- Middle member of a small shaft coupling between a gear motor and a feed screw in a measuring instrument.
- It must pass rotation while the two shafts sit slightly off line, and must not pass thrust.
- On each side is a ⌀8 hub with a straight dog across its face, 1.96 mm wide and 1.5 mm high, interrupted by a ⌀3 bore.
- The hub faces are 4.0 mm apart; the two dogs stand at 90° to each other.
- Torque: 15 N mm in use, 24 N mm when the drive runs onto a stop. Up to 120 rpm, both ways.
- Room around the axis: ⌀10.
- Dry, no servicing. 1,500 a year.

The disc slides on both dogs at every turn without service, so I choose acetal, which runs dry on metal. It is drilled and parted from ⌀8 rod, then slotted from each face.

The slots are 2.0 mm wide, 0.04 mm over the dogs: enough to slide, with little lost motion on reversal. They cross at 90° and are 1.5 mm deep. At 3.5 mm thick the disc has 0.25 mm free at each hub face, so end movement of the screw doesn't reach the motor. The slots' floors lie 0.5 mm apart, but no thin web is left there: the corners of the crossing lie 1.41 mm from the axis, inside the bore's radius of 1.75 mm. Behind each slot the disc is 2.0 mm thick.

The load is small. At 24 N mm each half-dog presses with 24/(2 × 2.7) = 4.4 N. Over about 3.0 mm² that is 1.5 MPa. The centre is bored ⌀3.5.

CAD program (OpenSCAD, mm):

```openscad
// Coupling disc. Its origin lies in its front face; its two slots cross.

$fn = 96;

COUPLING_D = 8;
COUPLING_L = 12;
HUB_L = 4;
DOG_W = 2;
DOG_H = 1.5;
DISC_GAP = 0.25;  // free between the disc and each hub's face
DISC_BORE = 3.5;
DISC_T = COUPLING_L - 2 * (HUB_L + DISC_GAP);

eps = 0.01;
r = COUPLING_D / 2;

difference() {
    rotate([0, 90, 0])
        difference() {
            cylinder(h = DISC_T, r = r);
            translate([0, 0, -eps])
                cylinder(h = DISC_T + 2 * eps, d = DISC_BORE);
        }

    // front slot, along z
    translate([-eps, -DOG_W / 2, -r - eps])
        cube([DOG_H + eps, DOG_W, COUPLING_D + 2 * eps]);

    // back slot, along y
    translate([DISC_T - DOG_H, -r - eps, -DOG_W / 2])
        cube([DOG_H + eps, COUPLING_D + 2 * eps, DOG_W]);
}
```
